Under the 6 mm floor of a transformer tank, a cross member must carry one of the two feet of a core and coils that weigh about 930 kg, so 4.6 kN comes down on it through a foot 60 mm wide and 370 mm long, besides about 1.3 kN of oil along its length. It fits between the flange edges of an 80 mm high front channel and the flat web of a second 80 mm channel, 550 mm behind them; the foot lies over its centre line, from 45 to 415 mm behind the front channel's flange edges. In service it rests on a concrete slab in the open, but while a crane lifts the station by its tank it has to span the 550 mm freely; 600 are needed a year.

Craning is the case that counts, since on the plinth the concrete carries the load. I use rolled S235 channel U 80, 80 × 45 mm with a 6 mm web and 8 mm flanges, sawn square to 550 mm and welded to both neighbours. It weighs 4.8 kg. An even 5 mm wall would save 1.3 kg and still bear the load, at about 37 MPa, but it is no stock size.

- The 80 mm height brings its top level with the other base members, so the tank floor lies flat on all of them, and its lower flange reaches the slab.
- With the whole 4.6 kN taken at mid-span, which is harsher than the long foot, the moment is 4,600 × 0.55 / 4 + 1,300 × 0.55 / 8 = 720 Nm. The section modulus is 26.5 cm³, so the bending stress is about 27 MPa against a yield of 235 MPa. The off-centre web also lets it twist, which is to be tested.
- The 45 mm flange lies centrally under the 60 mm foot, with the floor between them to spread the load.

Paint keeps off the damp from the plinth.

CAD program (build123d, mm):

```python
"""Bearer."""

from functools import cache
from build123d import *

BASE_H = 80
BASE_W = 45
BASE_WEB = 6  # rolled U 80
BASE_FLANGE = 8  # the mean of its taper, drawn even
BASE_TANK_Y = -595


def channel(length, height, width, web, flange):
    """Rolled channel from x = 0 and z = 0, its back on y = 0."""
    with BuildPart() as part:
        with BuildSketch(Plane.YZ):
            Rectangle(width, height, align=Align.MIN)
            with Locations((web, flange)):
                Rectangle(width, height - 2 * flange, align=Align.MIN, mode=Mode.SUBTRACT)
        extrude(amount=length)
    return part.part


@cache
def make_bearer():
    return channel(-BASE_TANK_Y - BASE_W, BASE_H, BASE_W, BASE_WEB, BASE_FLANGE)


result = make_bearer()
```
